This is the central bar of a folding anchor for salt water, 10,000 a year, with all heights taken from the top face of the crown that carries it. The crown has a socket 15.25 mm wide and 12 mm deep; a collar 22.5 mm tall slides above it, with a 16 mm bore and two opposed keyways 6 mm wide that reach 12.5 mm from the axis, and a 90 degree twist must lock it with its 8 degree ramps bearing upward at 19.1 or 80 mm, while two square-backed catches inside it, 8 to 10 mm from the axis and reaching down to 11.5 mm below the ramps' bearing height, need something to run against if it slips back. The collar must also lift until its rim is 78 mm up, and at the top a shackle with a 6 mm pin, 12 mm jaw and 15 mm eyes swings freely and pulls 300 N, in line or squarely across.

The pull across the top decides the bar. It acts 142 mm above the crown, so 42.6 N m on a 15 mm bar gives 129 MPa, against 205 MPa for 316 stainless. The bar stands 11 mm deep in the socket and is welded at its mouth.

Investment casting forms the head, lugs and bar in one piece, with every feature facing one die pull. Two opposed pairs of lugs, 5 mm wide, reach 11.5 mm from the axis, so they pass the keyways with room. Their undersides are canted 8 degrees to lie flat on the ramps. Below one lug of each pair stands a 3 mm wide stop lug, in line so that a keyway passes it too. Its top is 9.7 mm below the lug, which gives the catch 1.8 mm to meet.

The neck swells to stop the collar with its rim 87 mm up. The eye has a 9 mm hole, dished so that the shackle's jaw meets at most 11 mm of metal.

The model, in FreeCAD:

```python
"""Shank. Heights run up from the foot of the crown, 42.5 mm below the crown's top face."""

import FreeCAD as App
import Part
from FreeCAD import Vector
from math import copysign, cos, radians, sin, sqrt, tan

LENGTH = 190
SMALL_R = 0.5
BAR_D, NECK_Z = 15, 147
BORE, JAM_Z = 16, 152  # the collar's bore, and where the neck has grown to it
HEAD = [  # the teardrop: height, half width, half thickness
    (NECK_Z, BAR_D / 2, BAR_D / 2), (JAM_Z, BORE / 2, 7.8), (157, 9.1, 8.3), (162, 10.6, 8.7), (167, 12.1, 8.8), (172, 13.4, 8.4),
    (177, 14, 7.7), (181.5, 13.2, 6.9), (185.5, 10.8, 5.6), (188.3, 7.1, 3.7), (189.6, 3.5, 1.9), (LENGTH, 0.6, 0.4)]
EYE_Z, EYE_HOLE, EYE_THROAT, EYE_EDGE = 180, 9, 4, 2.4
EYE_MOUTH, EYE_DISH = (2.8, -80), (10, 60)  # radius and angle of the round mouth, and of the hollow beyond it
LUG_W, LUG_L, LUG_FACE, LUG_R = 5, 8, 6, 11.5  # in opposed pairs
STOP_W, STOP_L, STOP_R, STOP_EDGE, STOP_DROP = 3, 3, 10, 0.3, 9.7  # a stop lug stands this far below each far lug, and runs inside the collar
FLAT_DEPTH = 0.5  # from lug to lug
PANEL_Z, PANEL_L, PANEL_W, PANEL_DEPTH = 139, 15, 8, 0.8
RIDGE, RIDGE_R = [(7.5, 153), (8.3, 164)], 0.8  # radius and height of its two ends
HINGE_R, HINGE_Z = 20, 35
EAR_TOP = 42.5
SOCKET_L = 12
SOCKET_GAP = 1
SWING = 75
ROOT_H = 14
SLOT_W = 8
TIP = 83
COLLAR_R = 26
COLLAR_WALL = 2.5
RAMP, LOCK_H = 8, 18.5  # ramps and lugs wedge face to face at this slope and height, and take up 0.4 of scatter each way
CATCH_LAND = 0.7
LEAD_IN = 45
SEAT_H = 14
LEAN = radians(90 - SWING)
BAR_FOOT = EAR_TOP - SOCKET_L + SOCKET_GAP
COLLAR_Z = HINGE_Z + (sqrt((COLLAR_R - COLLAR_WALL) ** 2 - (SLOT_W / 2) ** 2) - HINGE_R) * tan(LEAN) + ROOT_H / 2 / cos(LEAN)
LOWER_LUG = COLLAR_Z + LOCK_H
STOW = HINGE_Z + TIP - (COLLAR_Z + SEAT_H)  # the collar's rise from its lower lock to its upper one, where it sits on the tips of the anchor's folded flukes
UPPER_LUG = LOWER_LUG + STOW


def arc(start, heading, radius, turn):
    """Middle and end of an arc that leaves start at a heading and turns through an angle."""
    r, a = copysign(radius, turn), radians(heading)
    return [(start[0] + r * (sin(a + b) - sin(a)), start[1] + r * (cos(a) - cos(a + b)))
            for b in (radians(turn / 2), radians(turn))]


# Teardrop head
sections = [Part.Wire(Part.Ellipse(Vector(0, 0, z), half_w, half_t).toShape()) for z, half_w, half_t in HEAD]
shank = Part.makeLoft(sections, True, False, False, 8)

# Eye, flared widely from both sides
throat = (EYE_HOLE / 2, EYE_THROAT / 2)
mouth_mid, mouth = arc(throat, 90, *EYE_MOUTH)
dish_mid, dish = arc(mouth, 90 + EYE_MOUTH[1], *EYE_DISH)
near = [Vector(x, -y, EYE_Z) for x, y in ((0, dish[1]), dish, dish_mid, mouth, mouth_mid, throat)]
far = [Vector(x, y, EYE_Z) for x, y in (throat, mouth_mid, mouth, dish_mid, dish, (0, dish[1]))]
profile = Part.Wire([curve.toShape() for curve in (
    Part.LineSegment(near[0], near[1]),
    Part.Arc(near[1], near[2], near[3]),
    Part.Arc(near[3], near[4], near[5]),
    Part.LineSegment(near[5], far[0]),
    Part.Arc(far[0], far[1], far[2]),
    Part.Arc(far[2], far[3], far[4]),
    Part.LineSegment(far[4], far[5]),
    Part.LineSegment(far[5], near[0]),
)])
eye = Part.Face(profile).revolve(Vector(0, 0, EYE_Z), Vector(0, 1, 0), 360)
shank = shank.cut(eye)
rims = [
    edge
    for face in shank.Faces if isinstance(face.Surface, Part.SurfaceOfRevolution)
    for edge in face.Edges if isinstance(edge.Curve, Part.BSplineCurve)
]
shank = shank.makeFillet(EYE_EDGE, rims)

# Bar
shank = shank.fuse(Part.makeCylinder(BAR_D / 2, NECK_Z - BAR_FOOT, Vector(0, 0, BAR_FOOT)))

# Flats between the lugs
for y in (-BAR_D / 2, BAR_D / 2):
    corner = Vector(-BAR_D / 2, y - FLAT_DEPTH, LOWER_LUG + LUG_L / 2)
    shank = shank.cut(Part.makeBox(BAR_D, 2 * FLAT_DEPTH, STOW, corner))

# Marking panel
panel_foot = PANEL_Z - PANEL_L / 2
panel = Part.makeBox(PANEL_W, BAR_D, PANEL_L, Vector(-PANEL_W / 2, -BAR_D, panel_foot))
panel = panel.cut(Part.makeCylinder(BAR_D / 2 - PANEL_DEPTH, PANEL_L, Vector(0, 0, panel_foot)))
shank = shank.cut(panel)

# Ridge on the neck
foot, top = (Vector(0, -r, z) for r, z in RIDGE)
ridge = Part.makeCylinder(RIDGE_R, (top - foot).Length, foot, top - foot)
ridge = ridge.makeFillet(RIDGE_R - 0.1, [edge for edge in ridge.Edges if isinstance(edge.Curve, Part.Circle)])
shank = shank.fuse(ridge)

# Two pairs of lugs, sloped above, and canted below like the collar's ramps
below = Part.makeBox(4 * LUG_W, 4 * LUG_R, 4, Vector(-2 * LUG_W, -2 * LUG_R, -4))
below = below.rotated(Vector(0, 0, 0), Vector(0, 1, 0), RAMP)
outline = [(0, -1), (LUG_R, -1), (LUG_R, LUG_FACE), (BAR_D / 2 - 1, LUG_L), (0, LUG_L), (0, -1)]
lug = Part.Face(Part.makePolygon([Vector(-LUG_W / 2, y, z) for y, z in outline])).extrude(Vector(LUG_W, 0, 0))
lug = lug.cut(below)
lug = lug.makeFillet(SMALL_R, lug.Edges)
for z in (LOWER_LUG, UPPER_LUG):
    for angle in (0, 180):
        shank = shank.fuse(lug.rotated(Vector(0, 0, 0), Vector(0, 0, 1), angle).translated(Vector(0, 0, z)))

# Stop lugs, in line with the far lugs so that a keyway passes them
# A square back, a narrow crest and a lead-in
outline = [
    (STOP_W / 2, 0),
    (STOP_W / 2, -STOP_L),
    (-STOP_W / 2, -STOP_L),
    (-STOP_W / 2, -(STOP_W - CATCH_LAND) * tan(radians(LEAD_IN))),
    (STOP_W / 2 - CATCH_LAND, 0),
    (STOP_W / 2, 0),
]
stop = Part.Face(Part.makePolygon([Vector(x, 0, z) for x, z in outline])).extrude(Vector(0, STOP_R, 0))
stop = stop.makeFillet(STOP_EDGE, stop.Edges)
for z in (LOWER_LUG, UPPER_LUG):
    shank = shank.fuse(stop.translated(Vector(0, 0, z - STOP_DROP)))

result = shank.removeSplitter()
Part.show(result)
```
